- Takes the thread of a levelling foot under a machine's welded steel frame.
- Above it: the flat underside of a 50 × 50 × 3 tube, 55 above the floor. The tube's corners have a radius of 4, and it isn't to be drilled.
- Below it: a bought foot with an M16 stud. At its normal setting the thread runs from 18 to 50 above the floor, and a spanner hexagon lies under it.
- The foot must be adjustable both ways.
- The machine weighs 650 kg and stands on four feet. On an uneven floor two of them may carry it all, 3190 N each.
- 80 a year, for 20 machines.

A 3 mm tube wall would give an M16 thread only one and a half turns, so the foot needs a boss of its own. I hang it under the tube, which stays whole.

It is 30 long and reaches down to 25 above the floor. That puts 25 mm of the stud in the thread. The stud's tip stops 5 short of the tube, so the foot can be screwed in by 5, and out by 9 with a full diameter still engaged.

The tube's flat is 50 − 2 × 4 = 42 wide. A 36 mm bar leaves 3 mm of flat on each side for the weld. The ring of steel round the thread has 817 mm², so 3190 N presses it with only 4 MPa.

S235 bar welds well to the frame. It is sawn, drilled and tapped right through before welding, while it is still easy to hold.

The part in OpenSCAD (millimetres):

```openscad
// Foot boss. z = 0 is its top, on the tube's underside, 55 above the floor.

$fn = 96;

eps = 0.01;

boss_d = 36;
bore_d = 16;
height = 30;

module rod(d, start, end, bore = 0) {
    difference() {
        translate([0, 0, start])
            cylinder(d = d, h = end - start);
        if (bore > 0)
            translate([0, 0, start - eps])
                cylinder(d = bore, h = end - start + 2 * eps);
    }
}

module foot_boss() {
    rod(boss_d, -height, 0, bore = bore_d);
}

foot_boss();
```
